- Fixed wall in front of six 600 V blades in a breaker's cassette. A shutter slides across its front when the breaker leaves; no 12.5 mm finger may then get past.
- Datum: cassette's middle u = 0, underside h = 0.
- The cassette is 320 mm wide inside, from h 3 to 430. Rails pass through at 153.8 to 159.8 mm either side, h 22 to 72.
- Blades: u -100, 0 and 100, at h 120 and 240. Contact clusters 36.4 mm wide and 80 high pass through to them. The shutter covers each with a 54 mm strip.
- Four M8 shoulder screws clamp it to posts at u -60 and 80, h 56 and 312.
- An earth jaw passes at u -141 to -99, up to h 18.5.
- A 10 mm return spring lies at h 9.5, from u -83 to 93; its fixed end hooks on here, with about 40 N. Beside it a lever's tip sweeps through, up to u 117 and h 9.1.
- 500 a year.

With the breaker out, this panel and the shutter are all that covers the live blades, so it fills the cassette: 0.5 mm of gap at the sides and top, 1 mm at the floor. It is 3 mm GPO-3 glass-polyester laminate, which insulates between the phases, routed to shape with 3.5 mm inside corners.

The six slots are 42 x 86 mm. A contact cluster passes with 2.8 mm at each side and 3 mm above and below, and the shutter's 54 mm strips still overlap each slot by 6 mm a side.

Below h 76 the panel steps in to 153 mm from the middle, to clear the rails. One notch in the lower edge lets the earth jaw through. A second, for the spring and the lever, leaves 11.9 mm above the cassette's floor, which is less than a finger.

Between the notches stands a tongue 15 mm wide, with a 3 mm hole for the spring's hook.

The part in OpenSCAD (millimetres):

```openscad
// Shutter panel.

$fn = 96;

FRAME = 3;
ROUTED = 3.5;  // inside corners in laminate
POLES = [-100, 0, 100];
LOAD_H = 120;
LINE_H = 240;
STAB_HIGH = 80;
CASSETTE = 160;
CASSETTE_TOP = 430;
EARTH_U = -120;
JAW_H = 10.5;
JAW_NOTCH = [EARTH_U - 27, EARTH_U + 22];
RAIL = 6;
RAIL_TOP = 72;
SHUTTER_SLOT = 42;
SHUTTER_GUIDE = 56;  // the lower screws guide it; the upper ones only keep it upright
SHUTTER_KEEP = 312;
SHUTTER_POSTS = [for (u = [-60, 80], h = [SHUTTER_GUIDE, SHUTTER_KEEP]) [u, h]];
SHUTTER_SPRING_H = 9.5;
RAMP_PIVOT = [112, 170];
RAMP_TIP = 10;
SHUTTER_HOOK = -83;

module rect(a0, a1, b0, b1) {
    translate([a0, b0]) square([a1 - a0, b1 - b0]);
}

module rounded_rect(wide, high, radius) {
    offset(r = radius) square([wide - 2 * radius, high - 2 * radius], center = true);
}

module slot(start, end, wide) {
    hull() {
        translate(start) circle(d = wide);
        translate(end) circle(d = wide);
    }
}

// The same outline with its inside corners rounded, as a cutter leaves them.
module eased(radius) {
    offset(r = -radius) offset(delta = radius) children();
}

// It fills the cassette, so that no finger gets round it to the stabs; the earth jaw, the spring and the ramp's tip pass under it
left = 0.5 - CASSETTE;
right = CASSETTE - 0.5;
low = FRAME + 1;
top = CASSETTE_TOP - 0.5;
rail = RAIL_TOP + 0.5;
inset = RAIL + 0.5;

module notches() {
    rect(JAW_NOTCH[0], JAW_NOTCH[1], 0, JAW_H + 12);
    rect(SHUTTER_HOOK, RAMP_PIVOT[0] + RAMP_TIP, 0, SHUTTER_SPRING_H + 5.4);
}

module outline() {
    eased(ROUTED) difference() {
        union() {
            rect(left, right, rail + ROUTED, top);
            rect(left + inset, right - inset, low, top);
        }
        notches();
    }
}

translate([0, FRAME, 0]) rotate([90, 0, 0]) linear_extrude(FRAME) difference() {
    outline();

    for (u = POLES, h = [LOAD_H, LINE_H])
        translate([u, h]) rounded_rect(SHUTTER_SLOT, STAB_HIGH + 6, ROUTED);

    for (post = SHUTTER_POSTS)
        translate(post) circle(d = 8.2);

    // for the spring's hook and end
    translate([SHUTTER_HOOK, SHUTTER_SPRING_H]) {
        translate([-5, 0]) circle(d = 3);
        slot([ROUTED, 0], [ROUTED, 5.4], 2 * ROUTED);
    }
}
```
